The only wheel of a 6.5 g robot sits directly on its motor's shaft; this is the wheel's core.
- Shaft: 0.8 mm round and plain, standing 3.5 mm out of the motor's face. Nothing may project beyond its end, and the hub must not touch the face.
- Torque up to 0.23 mN m, both ways.
- Carries a rubber tyre 3.2 mm wide with a 7.5 mm bore, which is stretched on from the motor's side, before the hub is fitted, and must be replaceable.
- The tread must run true: it has only about 0.4 mm of room.
- Indoor use; 40 a year.

With no flat on the shaft, a press fit is the simplest drive. Acetal is tough enough to be pushed over an oversize shaft and turns cleanly. Hole and tyre seat are cut in one chucking, so the tread runs true.

The hole is 0.75 mm, 0.05 mm tight, over a length of 1.8 mm. If creep leaves only 8 MPa of grip, it still holds 0.2 × 8 MPa × (π × 0.8 × 1.8 mm²) × 0.4 mm = 2.9 mN m, over ten times the load.

The rest of the bore, on the motor's side, is opened to 1.2 mm, and the drill's cone at its bottom leads the shaft in. The hub is 3.2 mm wide like the tyre. Pressed flush with the shaft's end, it stays 0.3 mm off the motor.

The outside is 7.8 mm, which stretches the tyre by 0.3 mm. A 0.3 mm chamfer on the motor's side helps it on.

CAD program (build123d, mm):

```python
"""Wheel hub. Pressed on until its front is flush with the shaft's end. The relief's cone leads the shaft in, and the chamfer the tyre."""

import math
from build123d import *

LEAD_IN = 0.3
TYRE_W = 3.2
HUB_D = 7.8
HUB_HOLE, HUB_GRIP, HUB_RELIEF, DRILL_POINT = 0.75, 1.8, 1.2, 118  # 0.05 tight on the shaft


def tan(angle):
    return math.tan(math.radians(angle))


cone = (HUB_RELIEF - HUB_HOLE) / 2 / tan(DRILL_POINT / 2)
land = TYRE_W - HUB_GRIP
with BuildPart() as hub:
    with BuildSketch(Plane.XZ):
        Polygon((HUB_RELIEF / 2, 0), (HUB_D / 2 - LEAD_IN, 0), (HUB_D / 2, LEAD_IN), (HUB_D / 2, TYRE_W),
                (HUB_HOLE / 2, TYRE_W), (HUB_HOLE / 2, land), (HUB_RELIEF / 2, land - cone), align=None)
    revolve(axis=Axis.Z)

result = hub.part
```
